The lift chains need something to pull on. This part joins them to the fork carriage, between its two side cheeks, whose inner faces are at y = ±192. The carriage's face plate ends at x = 50, measured from the fork face. Heights are from the floor, with the forks down. There is free room from z = 225 to 255, and back to x = 146, where the carriage passes the mast's fixed anchor bar as it rises. Between y = −69 and −21 that bar reaches forward to x = 115.

Chain studs, M16, stand at x = 70, y = ±150, and each lifts with 7.4 kN. Their nuts bear at z = 230. A draw-wire for measuring height hooks on with an M6 screw at x = 85, y = 110.

The carriage's energy chain ends under it at x = 128, y = −141, also at z = 230. Its flange has two M4 screws, 17 either side in y, and the cable comes up through the middle with its plug already fitted. One a truck, 300 a year.

Putting the chains close to the cheeks makes this an easy beam. Each 7.4 kN acts 42 mm from its support, so the bending is 310 N·m. A 20 mm S355 plate, 48 wide, has 30.5 left beside a 17.5 stud hole, and sees about 150 MPa there.

The plate fills the space between the cheeks, 384 long, and is welded to them. Flat and laser-cut, it can also reach the energy chain without an extra bracket. A tongue 48 wide runs back to x = 141 over the chain's end. It has a 10 mm slot open at its tip, so the cable is laid in from behind and never has to be threaded through with its plug on.

The two M4 holes are tapped from below, 11 deep, and stay blind. The M6 hole for the wire goes right through.

The part in CadQuery (millimetres):

```python
"""Yoke. The chains carry the carriage by this bar; z = 0 is its underside, 230 above the floor with the forks down"""

import math
import cadquery as cq

TONGUE_THREAD = 11
MAST_X = 120
OUTER_Y = 310
STAGE_STEP = 49  # from the outer web to the inner web, and on to the carriage cheek
INNER_Y = OUTER_Y - STAGE_STEP
CHAIN_Y = 150
CHAIN_R = 50
TRAIL_X = 128
TRAIL_Y = -93
TRAIL_R = 48
TRAIL_ENDS = [(TRAIL_X, TRAIL_Y - s * TRAIL_R) for s in (-1, 1)]  # fixed, moving
TRAIL_W = 22
TRAIL_SCREW = 17
TONGUE_W = 48
TONGUE_SLOT = 10
WIRE_AT = (85, 110)
FRAME_D = 50
CHEEK_T = 20
CHEEK_Y = INNER_Y - STAGE_STEP
CHEEK_IN = CHEEK_Y - CHEEK_T
YOKE_T = 20
YOKE_REAR = 98
CLEAR = {3: 3.4, 4: 4.5, 5: 5.5, 6: 6.6, 8: 9, 10: 11, 12: 13.5, 16: 17.5}  # ISO 273
PITCH = {3: 0.5, 4: 0.7, 5: 0.8, 6: 1, 8: 1.25, 10: 1.5, 12: 1.75, 16: 2}
SIDES = (-1, 1)


def tan(degrees):
    return math.tan(math.radians(degrees))


def span(u0, u1, v0, v1):
    """A plate between its edges."""
    return (
        cq.Workplane("XY")
        .center((u0 + u1) / 2, (v0 + v1) / 2)
        .rect(u1 - u0, v1 - v0)
        .extrude(YOKE_T)
    )


def blind_thread(size, depth):
    """A tapped hole over its core hole, which runs three pitches deeper."""
    core, deep = round(size - PITCH[size] + 0.01, 1), depth + 3 * PITCH[size]
    return (
        cq.Workplane("XZ")
        .polyline([
            (0, 0),
            (size / 2, 0),
            (size / 2, depth),
            (core / 2, depth),
            (core / 2, deep),
            (0, deep + core / 2 / tan(59)),
        ])
        .close()
        .revolve(360, (0, 0), (0, 1))
    )


def trail_screws(end):
    return [(end[0], end[1] + s * TRAIL_SCREW) for s in SIDES]


def tongue(end, root):
    """Reaches from x = root over an end of the energy chain; the cable is laid into its slot from the tip."""
    x, y = end
    tip = x + TRAIL_W / 2 + 2
    slot = span(x - TONGUE_SLOT / 2, tip + TONGUE_SLOT, y - TONGUE_SLOT / 2, y + TONGUE_SLOT / 2)
    return span(root, tip, y - TONGUE_W / 2, y + TONGUE_W / 2).cut(slot.edges("|Z").fillet(4))


yoke = (
    span(FRAME_D, YOKE_REAR, -CHEEK_IN, CHEEK_IN)
    .union(tongue(TRAIL_ENDS[1], YOKE_REAR))
    .cut(
        cq.Workplane("XY")
        .pushPoints([(MAST_X - CHAIN_R, s * CHAIN_Y) for s in SIDES])
        .circle(CLEAR[16] / 2)
        .extrude(YOKE_T)
    )
    .cut(cq.Workplane("XY").moveTo(*WIRE_AT).circle(6 / 2).extrude(YOKE_T))
)
for x, y in trail_screws(TRAIL_ENDS[1]):
    yoke = yoke.cut(blind_thread(4, TONGUE_THREAD).translate((x, y, 0)))

result = yoke
```
